- Two of these stand on a granite base and carry a granite bridge over a moving slider. The bridge holds a microscope probe that must not drift.
- Datum: the axis of the M12 bolt that clamps bridge, pillar and base, at the base's surface; x points inward, to the slider.
- The bridge's underside is 120 mm up. It is 100 mm deep, centred on the bolt, and ends at x = -65, as does the base.
- The bolt is tightened to 15 Nm, about 6 kN. Its threaded bush in the base is 20 mm across and lies 0.5 mm below the surface.
- The slider sweeps to x = 76 at heights up to 70 mm. A fixed cover ends at x = 95, from 97 to 102 mm up.
- The bridge's free span should be short.
- Transport at 0 to 40 °C; 20 a year.

The bridge wants support far inward, but the slider needs that room lower down. So the inner face slopes: the pillar reaches 28 mm inward of the bolt at its foot and 97 mm at its top. At 70 mm height it stays about 7 mm from the slider, and it clears the cover by as much. An upright face with the same gap at the slider would stop at 69 mm, and the bridge's free span would be 56 mm longer.

Granite grows with the base and the bridge, so the lapped joints do not creep when the temperature changes.

The foot is 93 x 100 mm. Less the bolt hole, the clamp presses on it with 6,250 N / 9,150 mm² = 0.7 MPa, which is little for stone. The 14 mm hole leaves 21 mm of granite on its thinnest side.

There are no threads or bushes in the pillar; one bolt passes through. It is sawn, diamond-milled and drilled, and only its two seats are lapped.

The part in OpenSCAD (millimetres):

```openscad
// Pillar. The origin is the brief's datum, but x points outward here: the slider is on the -x side.

$fn = 96;

CLEAR_12 = 14;
BASE_W = 750;
BRIDGE_D = 100;
BOLT_X = 310;
PILLAR_H = 120;
OPENING_TOP = 213;
OPENING_FOOT = 282;
eps = 0.01;

difference() {
    rotate([90, 0, 0])
        linear_extrude(BRIDGE_D, center = true)
            translate([-BOLT_X, 0])
                polygon([
                    [OPENING_FOOT, 0],
                    [BASE_W / 2, 0],
                    [BASE_W / 2, PILLAR_H],
                    [OPENING_TOP, PILLAR_H]
                ]);
    translate([0, 0, -eps])
        cylinder(d = CLEAR_12, h = PILLAR_H + 2 * eps);
}
```
